In the gearbox of a small electric vehicle, this wheel takes the motor's torque to the countershaft. We build 100 a year.

Its partner is the motor pinion: 16 teeth, normal module 1.25, 20 degrees, right-hand helix of 13.8 degrees, 23 mm wide. The shafts are 65 mm apart, and the reduction has to be about 5.3.

The countershaft offers a seat 20.03 mm in diameter and 19 mm long, between a 26 mm shoulder and a bearing's inner ring. The pinion's teeth lie beside the whole seat and the last 4 mm of the shoulder. A 6 x 6 x 14 mm key stands in it, its top 12.4 mm from the axis.

Driving puts at most 24 N m on the countershaft. The parking brake acts through the same pinion and can put 42.5 N m on it. Top speed is about 790 rpm, in oil.

Shaft distance and pinion fix the tooth count: 2 x 65 x cos 13.8° / 1.25 = 101 teeth together, so this wheel has 85 and the reduction is 5.31. Its helix is left-handed to suit the pinion.

The brake is the worst load: 42.5 N m at a pitch radius of 54.7 mm is 777 N. With a 15 mm face and form factor 0.44 the tooth root sees 777 / (15 x 1.25 x 0.44) = 94 MPa. The 15 mm also stays inside the pinion's width and leaves 4 mm before the bearing. 16MnCr5, hobbed and case-hardened, keeps the small teeth from wearing.

The blank is a plain disc, simple to clamp for hobbing. Its 20.00 mm bore is a 0.03 mm press fit, bevelled at both ends so that it can start from either side. The keyway reaches 12.8 mm from the axis, 0.4 mm above the key, so the key drives on its flanks and doesn't push the wheel off centre.

The part in FreeCAD (millimetres):

```python
"""Counter gear. z runs along the countershaft from the gearbox's split face; the shaft's shoulder, on which the wheel sits, is at z = 34."""

import FreeCAD as App
import Part
from FreeCAD import Vector
from math import acos, atan, cos, degrees, pi, radians, sin, tan

FIRST = dict(module=1.25, pinion=16, wheel=85, centres=65)
BACKLASH = 0.1
COUNTER_GEAR_Z = (34, 49)


def polar(radius, angle, z=0):
    return Vector(radius * cos(radians(angle)), radius * sin(radians(angle)), z)


def led_in(d, z0, z1, lead=0.5):
    """The profile of a bore from its mouth at z0, with a lead-in, to z1."""
    return [(0, z0), (d / 2 + lead, z0), (d / 2, z0 + (lead if z1 > z0 else -lead)), (d / 2, z1)]


def helix_angle(stage):
    return degrees(acos(stage["module"] * (stage["pinion"] + stage["wheel"]) / (2 * stage["centres"])))


def flank(module, teeth, helix, backlash, radius):
    """Half the angle that an involute tooth covers at that radius."""
    pitch_r, pressure = module * teeth / 2 / cos(radians(helix)), atan(tan(radians(20)) / cos(radians(helix)))
    here = acos(min(pitch_r * cos(pressure) / radius, 1))
    return degrees(pi / 2 / teeth - backlash / 2 / pitch_r + tan(pressure) - pressure - tan(here) + here)


def tip_radius(module, teeth, helix):
    return module * teeth / 2 / cos(radians(helix)) + module


def spline(points):
    curve = Part.BSplineCurve()
    curve.interpolate(points)
    return curve.toShape()


def gear_teeth(module, teeth, span, helix):
    """An involute wheel from span[0] to span[1] along z, right-handed if helix is positive, with a tooth on +x at mid-width."""
    tip = tip_radius(module, teeth, helix)
    root, width = tip - 2.25 * module, span[1] - span[0]
    twist = degrees(width * tan(radians(helix)) / (tip - module))
    radii = [root + (tip - root) * k for k in (0, 0.14, 0.35, 0.6, 0.8, 1)]
    halves = [flank(module, teeth, helix, BACKLASH, r) + degrees(0.13 * module / root) * (r == root) for r in radii]
    z = span[0]
    edges = []
    for k in range(teeth):
        middle, step = 360 * k / teeth - twist / 2, 360 / teeth
        rising = [polar(r, middle - h, z) for r, h in zip(radii, halves)]
        falling = [polar(r, middle + h, z) for r, h in zip(radii, halves)][::-1]
        edges.append(spline(rising))
        edges.append(Part.Arc(rising[-1], polar(tip, middle, z), falling[0]).toShape())
        edges.append(spline(falling))
        edges.append(Part.Arc(falling[-1], polar(root, middle + step / 2, z), polar(root, middle + step - halves[0], z)).toShape())

    # the profile runs straight up the axis and turns with the helix
    spine = Part.makePolygon([Vector(0, 0, span[0]), Vector(0, 0, span[1])])
    guide = Part.makeHelix(360 / abs(twist) * width, width, 1, 0, twist < 0)
    guide.translate(Vector(0, 0, span[0]))
    sweep = Part.BRepOffsetAPI.MakePipeShell(spine)
    sweep.setAuxiliarySpine(guide, False, 0)
    sweep.add(Part.Wire(edges))
    sweep.build()
    sweep.makeSolid()
    return sweep.shape()


def make_turned(profile):
    """A round piece from its half section: (radius, z) corners."""
    points = [Vector(r, 0, z) for r, z in profile]
    face = Part.Face(Part.makePolygon(points + points[:1]))
    return face.revolve(Vector(0, 0, 0), Vector(0, 0, 1), 360)


def keyway(d, size):
    """How far from the axis a hub's keyway reaches."""
    return d / 2 + 0.4 * size + 0.4


COUNTER_BORE = led_in(20, *COUNTER_GEAR_Z)[:-1] + led_in(20, *COUNTER_GEAR_Z[::-1])[-2::-1]

gear = gear_teeth(FIRST["module"], FIRST["wheel"], COUNTER_GEAR_Z, -helix_angle(FIRST))
gear = gear.cut(make_turned(COUNTER_BORE))
gear = gear.cut(Part.makeBox(keyway(20, 6), 6, 200, Vector(0, -3, -100)))

result = gear
Part.show(result)
```
